In a trigger sprayer this piece carries the piston seal and passes the fingers' push to the water. Distances run outward from the cylinder's floor, at rest.

- Bore: 12.0 mm at the floor, 12.4 mm at 20.8, mouth 13.2 mm at 21.8.
- Inner end at 9.8; stroke 9.3 mm inward.
- The trigger's rounded ribs push the outer end at 44.3. During the stroke they slide on it from 0.5 mm above the axis to 1.9 mm below.
- Return spring: 6 mm outside, from the floor to 41.9, pushing outward with 14 to 23 N.
- Seal: elastic ring, 5.6 mm long, flush with the inner end. Its root is 2.4 mm wide, starts 1.6 mm from that end and wants a 9 mm seat.
- Air must pass along the plunger outside the seal.
- Largest push: 200 N, with the nozzle blocked.
- Runs wet with silicone grease, 5,000 strokes; 300,000 a year.

The spring needs 41.9 mm and the plunger is only 34.5 mm long, so the spring goes inside it. That makes the plunger a deep cup, open to the water, with a 2.4 mm floor under the trigger's ribs. The pocket is 7.1 mm wide at the mouth and tapers to 6.4 mm, which guides the coils.

PP is light and slides well when greased. Two mould halves form the outside and a core the pocket. The halves' seam crosses the seal's groove, so flash there must be kept off.

The groove is 9 mm across between 10 mm lands. The wall under it is about 1 mm, so 200 N gives at most 200 / 24 = 8 MPa.

Behind the seal a guide of 11.9 mm runs with 0.1 to 0.2 mm a side in the bore. Flats 11.2 mm apart let air past it. The outer end is flat over its middle 6 mm, and the ribs' line of contact moves at most 1.9 mm off its centre. Between guide and end it is waisted to 9.4 mm.

The part in OpenSCAD (millimetres):

```openscad
/*
Plunger. Its inner end is at z = 0, 9.8 mm from the cylinder's floor at rest, and outward is -z.

In PIVOT and PISTON_X the floor is at x = 2.3, and outward is -x.
*/

$fn = 96;

DRAFT = 0.6;  // the least that the moulds take
PIVOT = [-39.5, 34.5];
PUSHER = [-8.5, -14, 6];
PLUNGER_R = 5.9;
WAIST_R = 4.7;
WAIST_END = -18;
FLARE_END = -25;
PISTON_X = -7.5;
PLUNGER_FLOOR = 2.4;
POCKET_R = 3.55;
GUIDE_R = 5.95;
GUIDE_END = -12.5;
GUIDE_FLATS = 11.2;
SEAL_L = 5.6;
SEAL_BORE_R = 4.5;
LAND_R = 5;
LAND_L = 1.6;
PLUNGER_L = PISTON_X - (PIVOT[0] + PUSHER[0] + PUSHER[2]);

floor = PLUNGER_FLOOR - PLUNGER_L;
guide = -SEAL_L - 0.2;
eps = 0.01;

// How far a wall leans over a length.
function lean(length, degrees = DRAFT) = length * tan(degrees);

function xy(p) = [p[0], p[1]];
function unit(v) = v / norm(v);

// The arc that rounds corner p, between its neighbours a and b, to radius r.
function arc(a, p, b, r) =
    let (
        u = unit(a - p),
        v = unit(b - p),
        half = acos(u * v) / 2,
        centre = p + unit(u + v) * r / sin(half),
        start = p + u * r / tan(half) - centre,
        end = p + v * r / tan(half) - centre,
        sweep = 180 - 2 * half,
        steps = ceil(sweep * $fn / 360)
    )
    [for (i = [0 : steps])
        centre + (start * sin(sweep * (1 - i / steps)) + end * sin(sweep * i / steps)) / sin(sweep)];

// Revolves an outline of [radius, height] or [radius, height, corner radius] about the z axis.
module turned(points) {
    n = len(points);
    rotate_extrude()
        polygon([
            for (i = [0 : n - 1])
                let (p = points[i])
                each len(p) == 3
                    ? arc(xy(points[(i + n - 1) % n]), xy(p), xy(points[(i + 1) % n]), p[2])
                    : [p]
        ]);
}

module guide_ring() {
    intersection() {
        turned([
            [0, GUIDE_END], [GUIDE_R + lean(guide - GUIDE_END), GUIDE_END + 0.2],
            [GUIDE_R, guide - 0.1], [0, guide],
        ]);
        cube([GUIDE_FLATS, GUIDE_FLATS, PLUNGER_L], center = true);  // the vent's air passes along the flats
    }
}

module stem() {
    turned([
        [0, -PLUNGER_L], [3, -PLUNGER_L], [PLUNGER_R, 0.3 - PLUNGER_L, 2], [PLUNGER_R, FLARE_END, 5],
        [WAIST_R, WAIST_END, 5], [WAIST_R, guide - 1], [LAND_R, guide - 1], [LAND_R, LAND_L - SEAL_L],
        [SEAL_BORE_R, LAND_L - SEAL_L], [SEAL_BORE_R, -LAND_L], [LAND_R, -LAND_L], [LAND_R, -1.2],
        [SEAL_BORE_R, 0], [0, 0],
    ]);
}

module pocket() {
    turned([
        [0, eps], [POCKET_R, eps], [POCKET_R, 0], [POCKET_R + lean(floor), floor], [0, floor],
    ]);
}

difference() {
    union() {
        guide_ring();
        stem();
    }
    pocket();
}
```
